The feet of a walking wheel are hard, smooth loops of strip and need a surface that grips rock and takes the wear.

- A foot is 36 mm wide. Going round its outside from the middle, it has a crown of 128.5 mm radius over 11°, a 3 mm flat, a shoulder of 24.25 mm radius through 123°, and then a straight flank of 22 mm. The other half mirrors this.
- Only crown and shoulders touch the ground.
- A foot carries up to 83 N when climbing and up to 1,000 N on landing. It pushes or skids with up to 73 N along the ground.
- The foot's surface is polycarbonate with glass and must not be drilled.
- Neighbouring feet leave 121 mm between them, of which 115 mm must stay open.
- Desert sand, heat and sun.

Each rover has 20 feet, and we build two rovers a year.

The foot must not be drilled, so the tread is a bonded strip. Its length follows the ground contact: over the crown and both shoulders, and 4 mm on to each flank, so that its ends lie on straight strip outside the contact area. That makes about 170 mm, at the foot's full width of 36 mm.

I choose chloroprene rubber (CR), which stands sun and heat better than natural rubber. At 1 mm thick it narrows the gap between feet by only 2 mm. Round a shoulder its surface stretches by 0.5 / 24.75 = 2 %, so it lies down without pulling at the glue.

The bond has 170 × 36 = 6,100 mm², but the 73 N pass only through the part under the ground contact. With a contact 4 mm long across the foot, that is 73 / (4 × 36) = 0.5 MPa, so I ask for a flexible glue that bears at least 2 MPa in shear. It must be free of solvents, and so must whatever cleans the foot of old glue: those in common rubber contact glue make polycarbonate crack under load. The strip is cut flat from cured sheet and bent round the foot as it is glued, and needs neither form nor mould. Wear life is still to be tested; a worn strip can be peeled off and replaced.

The part in build123d (millimetres):

```python
"""Tread. The origin lies at the wheel's axis: x points outward through the middle of the foot, z across its width. The middle of the foot's outside is at x = 205.2."""

import math
from build123d import *

TUBE = 12
SPOKE_TIP = 105
STRAP_T = 2.5
STRAP_WIDTH = 36
STRAP_START = 78
TREAD_T, TREAD_LAP = 1, 4
NECK_R, NECK_ANGLE, FLANK, SHOULDER_R, CROWN_FLAT, CROWN_ANGLE = 60, 44, 22, 23, 3, 11
SHOULDER_ANGLE = 90 + NECK_ANGLE - CROWN_ANGLE


def crown_radius():
    """The crown closes the loop from one shoulder to the other."""
    neck, crown = math.radians(NECK_ANGLE), math.radians(CROWN_ANGLE)
    half_span = (TUBE + STRAP_T) / 2 + NECK_R * (1 - math.cos(neck)) + FLANK * math.sin(neck) + SHOULDER_R * (math.sin(crown) - math.cos(neck)) - CROWN_FLAT * math.cos(crown)
    return half_span / math.sin(crown)


def loop_line(off):
    """One side of the loop, so far outside the strap's middle: end, neck, flank, shoulder, flat, and the whole crown."""
    with BuildLine(mode=Mode.PRIVATE):
        across = (TUBE + STRAP_T) / 2 + off
        end = Line((STRAP_START, across), (SPOKE_TIP, across))
        neck = JernArc(end @ 1, end % 1, NECK_R - off, NECK_ANGLE)
        flank = Line(neck @ 1, neck @ 1 + (neck % 1) * FLANK)
        shoulder = JernArc(flank @ 1, flank % 1, SHOULDER_R + off, -SHOULDER_ANGLE)
        flat = Line(shoulder @ 1, shoulder @ 1 + (shoulder % 1) * CROWN_FLAT)
        crown = JernArc(flat @ 1, flat % 1, crown_radius() + off, -2 * CROWN_ANGLE)
    return end, neck, flank, shoulder, flat, crown


def tread_start(off):
    return loop_line(off)[2] @ (1 - TREAD_LAP / FLANK)


with BuildPart() as tread:
    with BuildSketch():
        with BuildLine():
            inside, outside = STRAP_T / 2, STRAP_T / 2 + TREAD_T
            sides = [Line(tread_start(inside), tread_start(outside))]
            for off in (inside, outside):
                end, neck, flank, shoulder, flat, crown = loop_line(off)
                sides += [Line(tread_start(off), flank @ 1), shoulder, flat]
                add([shoulder, flat, crown])
            mirror(sides, Plane.XZ)
        make_face()
    extrude(amount=STRAP_WIDTH / 2, both=True)

result = tread.part
```
